- Hinge pin on which a small robot's sprung drive wheel swings.
- Datum: middle of the pin's axis.
- A fixed fork holds it: two legs 4 mm thick, inner faces at ±34, bores 12 mm.
- Between the legs, the swinging arm turns on two plastic plain bushes, bore 12 mm, that reach from ±24.5 to ±33.5.
- Up to 600 N at each bush, from any side.
- It rocks by up to 9° either way at every bump, for years, near a floor that is mopped daily.
- A mechanic must be able to draw it out with hand tools.
- 120 a year.

The bushes fix the diameter at 12 mm, so the questions are wear and how the pin is held. From the middle of a bush to the middle of its leg is 7 mm. There 600 N gives 4.2 N m and about 25 MPa, so strength is no concern.

Wear is. The pin is turned from stainless X46Cr13 (1.4034), hardened to at least 50 HRC and ground to h8, so that the plastic bush runs on a hard, smooth face. It is tempered at no more than 200 °C, since a hotter temper would cost it rust resistance, and left bright. C45, blackened and oiled, would rust here: daily mopping washes the oil away, and blackening alone is little protection. Rust would scour the bushes and bind the pin in the fork, where a mechanic could no longer draw it out by hand.

A circlip at each end holds it, of stainless steel too, or it would rust in its groove. The grooves, 11.5 mm in diameter and 1.1 wide, start at ±38.5, half a millimetre outside the legs, where they carry no bending. With one clip off, the pin slides out.

Beyond each groove 2.4 mm of full section backs the clip, then a chamfer leads the pin into the bushes. It is 85 mm long and alike at both ends, so it cannot go in the wrong way round.

CAD program (OpenSCAD, mm):

```openscad
// Pivot pin, of stainless X46Cr13, hardened, ground and left bright.

$fn = 96;

SWING_WIDTH = 65;
PIN_D = 12;
CLEVIS_T = 4;
CLEVIS_PLAY = 0.5;
CLEVIS_GAP = SWING_WIDTH + 2 + 2 * CLEVIS_PLAY;
PIN_GROOVE = CLEVIS_GAP / 2 + CLEVIS_T + 0.5;
PIN_END = 3;

PIN_PROFILE = [
    [PIN_D / 2 - 0.015, PIN_GROOVE],  // h8; grooves to DIN 471
    [5.75, PIN_GROOVE],
    [5.75, PIN_GROOVE + 1.1],
    [PIN_D / 2 - 0.015, PIN_GROOVE + 1.1],
    [PIN_D / 2 - 0.015, PIN_GROOVE + PIN_END + 0.5],
    [PIN_D / 2 - 0.515, PIN_GROOVE + PIN_END + 1]
];

half = concat(PIN_PROFILE, [[0, PIN_GROOVE + PIN_END + 1]]);

rotate_extrude()
    polygon(concat(
        [for (i = [len(half) - 1 : -1 : 0]) [half[i][0], -half[i][1]]],
        half
    ));
```
